- Fixes a small electric motor under the foam wing of a toy airplane. Two per airplane, 200,000 a year.
- Motor: steel can 7.0 mm across, 16 long, 2.5 g. Datum is its rear face, where the shaft comes out; distances run forward along the axis. The leads leave at the front face.
- The propeller behind pushes forward with up to 0.15 N; reaction torque 1.2 mN·m at most.
- In a crash I count on 100 g forwards, so 2.5 N.
- Wing: a flat foam pad 0.6 above the axis, 23 wide, from 2.8 to 15, with a half-round trough 9.3 across for the part.
- The shaft must stay parallel to the flight direction.
- The rear end must stay clear of the spinning hub, which begins 0.5 behind the datum.

Thrust and crash both push the motor forward, so the holder is a tube with a lip at its front end. The lip's 5.6 mm hole stops the 7 mm can and still lets the leads out.

A moulded bore needs draft, and a drafted bore would let the motor tilt. I draft it by 0.6 degrees but leave three straight ribs, which touch a 7.04 circle. They centre the can, and glue fills the space between. A short cone at the mouth guides it in.

Outside, the tube is 9.2 across to lie in the trough. Two flanges, 20 wide overall and 9 long, give about 97 mm² of glue on the pad; 2.5 N makes 0.03 MPa there, which foam can bear. The tube ends 1.3 ahead of the motor's rear face, clear of the hub.

Injection-moulded ABS glues well. A slit, 2 wide and 9 long, opens the underside at the front; it shuts on the core pin at a shallow angle, and that edge will need upkeep.

CAD program (CadQuery, mm):

```python
"""Motor holder. z runs forward from the motor's rear face, on its axis; +y points down, away from the wing."""

import math
import cadquery as cq

DRAFT = 1
DEEP_DRAFT = 0.6
WALL, ROOT_R = 1.1, 0.25  # ABS fittings
MOTOR_D = 7
MOTOR_LONG = 16
HOLDER_D, HOLDER_BACK, HOLDER_FLANGE, FLANGE_BACK, HOLDER_SLIT = 9.2, 1.3, (20, 9), 4.5, (2, 9)
MOTOR_PLAY, HOLDER_LIP, HOLDER_RIB = 0.04, 5.6, 1.2


def tan(degrees):
    return math.tan(math.radians(degrees))


def level(z):
    return cq.Workplane("XY", origin=(0, 0, z))


def holder_bore():
    """The core pin: drafted, with three flats that leave straight ribs to centre the motor in its glue, and a lead-in."""
    long = MOTOR_LONG - HOLDER_BACK
    pin = (
        level(HOLDER_BACK)
        .circle(MOTOR_D / 2 + MOTOR_PLAY + long * tan(DEEP_DRAFT))
        .extrude(long, taper=DEEP_DRAFT)
        .faces(">Z")
        .edges()
        .fillet(ROOT_R)
    )
    flats = (
        level(HOLDER_BACK)
        .polarArray((MOTOR_D + MOTOR_PLAY) / 2, 30, 360, 3)
        .rect(1, HOLDER_RIB, centered=(False, True))
        .extrude(long)
    )
    lead_in = cq.Solid.makeCone(MOTOR_D / 2 + 0.35, MOTOR_D / 2 - 0.15, 0.8, pnt=cq.Vector(0, 0, HOLDER_BACK))
    return pin.cut(flats).union(cq.Workplane(obj=lead_in))


outer, end = HOLDER_D / 2, MOTOR_LONG + WALL
flange_front = FLANGE_BACK + HOLDER_FLANGE[1]

section = (
    cq.Sketch()
    .circle(outer)
    .push([(0, 0.08)])
    .rect(HOLDER_FLANGE[0], WALL + 0.16)
    .reset()
    .clean()
    .vertices(cq.selectors.BoxSelector((-outer, -1, -1), (outer, 1, 1)))
    .fillet(ROOT_R)
    .reset()
)
back = (
    level(HOLDER_BACK)
    .circle(outer - (FLANGE_BACK - HOLDER_BACK) * tan(DEEP_DRAFT))
    .extrude(FLANGE_BACK - HOLDER_BACK, taper=-DEEP_DRAFT)
)
front = (
    level(flange_front)
    .circle(outer - HOLDER_FLANGE[1] * tan(DEEP_DRAFT))
    .extrude(end - flange_front, taper=DEEP_DRAFT)
)

slit_in, slit_out = HOLDER_LIP / 2 - 0.6, outer + 1
slit = (
    level(end - HOLDER_SLIT[1])
    .moveTo(0, (slit_in + slit_out) / 2)
    .rect(HOLDER_SLIT[0], slit_out - slit_in)
    .extrude(HOLDER_SLIT[1], taper=-DRAFT)
)

holder = (
    level(FLANGE_BACK)
    .placeSketch(section)
    .extrude(HOLDER_FLANGE[1], taper=DEEP_DRAFT)
    .union(back)
    .union(front)
    .cut(holder_bore())
    .faces(">Z")
    .workplane(origin=(0, 0, end))
    .hole(HOLDER_LIP)
    .cut(slit)
)

result = holder
```
